Under the thruster blocks of a lunar lander mock-up hang six dummy engines. Each needs a piece between block and nozzle that looks like a valve body with a neck. No gas flows. Six a year.

- Above: the flat underside of a 75 mm high block, with a 9 mm through hole whose centre is 30 mm from the block's end. Stay inside the block's outline.
- Below: a sheet-metal nozzle, 2 mm thick, with a flat face 29 mm across round its centre hole. Beyond that its corner curves away.
- One M8 × 180 screw passes up through the nozzle, this piece and the block, and must enter a threaded post on top by 12 to 18 mm.
- The screw clamps the stack with about 5 kN, and nozzle and piece must sit straight.
- Indoors, dusty.

The long screw sets the length. Of its 180 mm, 75 pass the block and 2 the nozzle. A body 87 mm long leaves 16 mm in the post's thread.

The upper part is 48 mm in diameter for 56 mm. It bears broadly on the block, so the engine hangs straight, and stays 6 mm inside the block's end. A step to 40 mm and a cone then lead down to a 26 mm neck, which gives the look of a valve on its feed. The neck can't be wider than the nozzle's 29 mm flat, or it would ride on the curved corner. The 5 kN comes from the screw's 13 mm head and spreads at about 45° through the 2 mm sheet, so it loads only the inner 17 mm of the neck's end: about 160 mm² round the bore, roughly 30 MPa, which aluminium takes easily.

All of this is round about one axis, so each piece is turned from 6061 bar with a 9 mm through bore. It stays solid otherwise: hollowing it would add work and bring nothing.

CAD program (build123d, mm):

```python
"""Thruster valve, drawn upside down: z = 0 is the face that bears on the block, and the neck points to +z."""

from build123d import *

CLEAR = {3: 3.4, 4: 4.5, 5: 5.5, 6: 6.6, 8: 9.0, 10: 11.0, 12: 12.2, 16: 17.0}  # clearance holes
VALVE_D = 48
VALVE_L = 87


def outline(*points, plane=Plane.XY):
    """A closed sketch; a third number chamfers that corner, or rounds it if it is negative."""
    with BuildSketch(plane) as sketch:
        Polygon(*[p[:2] for p in points], align=None)
        for p in points:
            if len(p) > 2:
                corner = sketch.vertices().sort_by_distance((*p[:2], 0))[0]
                chamfer(corner, p[2]) if p[2] > 0 else fillet(corner, -p[2])
    return sketch.sketch


def turned(*points):
    """Revolves a half section of (radius, z) about z, and keeps it for the lathe."""
    turned.section = outline(*points, plane=Plane.XZ)
    revolve(turned.section, Axis.Z)


r, bore = VALVE_D / 2, CLEAR[8] / 2
with BuildPart() as part:
    turned((bore, 0), (r, 0, 1), (r, 56), (r - 4, 56), (r - 4, 64), (13, 78), (13, VALVE_L, 0.5), (bore, VALVE_L))

result = part.part
```
